- One of four feet under a portable gasoline generator. It keeps the set from sliding and damps the engine's shaking.
- Above it: a flat plastic seat of 46 × 57.5 mm on the housing, 11 mm above the ground. From the screw's axis it reaches 36 mm toward the middle of the set, but only 21.5 mm toward its end. Beyond that lies the end cap, 2 to 3 mm higher.
- On the screw's axis, midway across the seat's width, the housing has a hole of 8.6 mm. Behind it, 11 mm above the seat, begins an M6 thread in the base tray. The screw must stay tight.
- Load: the full set weighs 280 N. That is 70 N a foot when it stands, and all 280 N when it is set down on one corner.
- Stands on wet concrete and soil; petrol and engine oil drip on it.
- 120,000 a year.

Petrol and oil reach this foot, so it is nitrile rubber, pressed to shape from a charge.

It is a block of 44 by 42 mm and 11 mm high, and reaches 21 mm either side of the screw. Toward the set's end the seat allows only 21.5 mm: a foot of 70 mm would run 13.5 mm past it and hang free under the end cap. Toward the middle there is room for more, but with both ends alike the foot fits every corner, either way round. The sides taper by 3°, which lets it out of the mould, and the lower edge is rounded. About 1,130 mm² touch the ground, all under the seat, so even 280 N on one foot gives only 0.25 MPa.

An M6 screw through the middle must stay tight, but rubber under its head would creep. A steel sleeve, 8 mm outside, therefore takes the screw's force straight to the tray, and the foot's 7.85 mm hole grips it. The sleeve's flange holds 4 mm of rubber against the housing. It lies in a 16 mm recess, 7 mm deep: with 0.8 mm of flange and a 4.6 mm screw head, 1.6 mm stays clear of the ground.

The upper face is plain. In a foot of 70 mm, four pockets would save about 5 of 30 cm³ of rubber, but two of them would lie partly open to dirt and petrol beyond the seat. This foot needs only 16 cm³ without any.

CAD program (build123d, mm):

```python
"""Foot."""

import math
from build123d import *

WAYS = {"X": Vector(1, 0, 0), "Y": Vector(0, 1, 0), "Z": Vector(0, 0, 1)}
PLANES = {"X": Plane.YZ, "Y": Plane.XZ, "Z": Plane.XY}  # a sketch across X is drawn in (y, z), across Y in (x, z), across Z in (x, y)
LIMITER = (6.4, 8)
LIMITER_HOLE = LIMITER[1] - 0.15
FOOT_SIZE = (44, 42)  # toward the set's end it stops 0.5 short of the seat's edge
FOOT_H = 11
FOOT_SEAT = 7


def outline(corners, r=0):
    """A sketch through corners (u, v) or (u, v, radius); r rounds those that name no radius."""
    spots, ends, edges = [Vector(c[0], c[1]) for c in corners], [], []
    for k, (here, corner) in enumerate(zip(spots, corners)):
        radius = corner[2] if len(corner) > 2 else r
        if radius <= 0:
            ends.append((here, None, here))
            continue
        back, on = (spots[k - 1] - here).normalized(), (spots[(k + 1) % len(spots)] - here).normalized()
        half = math.acos(back.dot(on)) / 2
        leg = radius / math.tan(half)
        ends.append((here + back * leg, here + (back + on).normalized() * (radius / math.sin(half) - radius), here + on * leg))
    for k, (start, middle, end) in enumerate(ends):
        if (start - ends[k - 1][2]).length > 1e-6:
            edges.append(Edge.make_line(ends[k - 1][2], start))
        if middle is not None:
            edges.append(Edge.make_three_point_arc(start, middle, end))
    return Face(Wire(edges))


def oblong(u0, v0, u1, v1, r=0):
    return outline([(u0, v0), (u1, v0), (u1, v1), (u0, v1)], r)


def tile(w, h, r=0, at=(0, 0)):
    return oblong(at[0] - w / 2, at[1] - h / 2, at[0] + w / 2, at[1] + h / 2, r)


def laid(sketch, axis, at):
    return Pos(WAYS[axis] * at) * (PLANES[axis] * sketch)


def prisms(sketches, axis, start, end, draft=0):
    """Sketches extruded along an axis; with draft they narrow from start to end."""
    way, out = WAYS[axis] * (end - start), []
    for sketch in sketches if isinstance(sketches, list) else [sketches]:
        solid = Solid.extrude(laid(sketch, axis, start), way)
        if draft:
            walls = [f for f in solid.faces() if abs(f.normal_at().dot(WAYS[axis])) < 0.5]
            solid = solid.draft(walls, Plane(WAYS[axis] * start, z_dir=way), draft)
        out.append(solid)
    return out


def prism(sketch, axis, start, end, draft=0):
    return prisms(sketch, axis, start, end, draft)[0]


def spun(profile, axis="Z", at=(0, 0)):
    """A profile (radius, place along the axis[, corner radius]) revolved about the axis through at."""
    flat = outline([(c[0], -c[1] if axis == "Y" else c[1], *c[2:]) for c in profile])
    return PLANES[axis] * (Pos(*at) * Solid.revolve(Plane.XZ * flat, 360, Axis.Z))


def bored(profile, axis="Z", spots=((0, 0),)):
    add([spun(profile, axis, at) for at in spots], mode=Mode.SUBTRACT)


def stepped(start, *steps):
    """The profile of a shaft that begins at start and has steps (diameter, end)."""
    profile = [(0, start)]
    for d, end in steps:
        profile += [(d / 2, profile[-1][1]), (d / 2, end)]
    return [*profile, (0, profile[-1][1])]


def tub(sketch, axis, start, end, edge, draft=0):
    """A prism whose far edges are rounded."""
    solid = prism(sketch, axis, start, end, draft)
    return solid.fillet(edge, [e for e in solid.edges() if abs(e.center().dot(WAYS[axis]) - end) < 1e-3])


with BuildPart() as p:
    add(tub(tile(*FOOT_SIZE, 14), "Z", FOOT_H, 0, 2, 3))
    bored(stepped(0, (16, FOOT_SEAT), (LIMITER_HOLE, FOOT_H)))

result = p.part
```
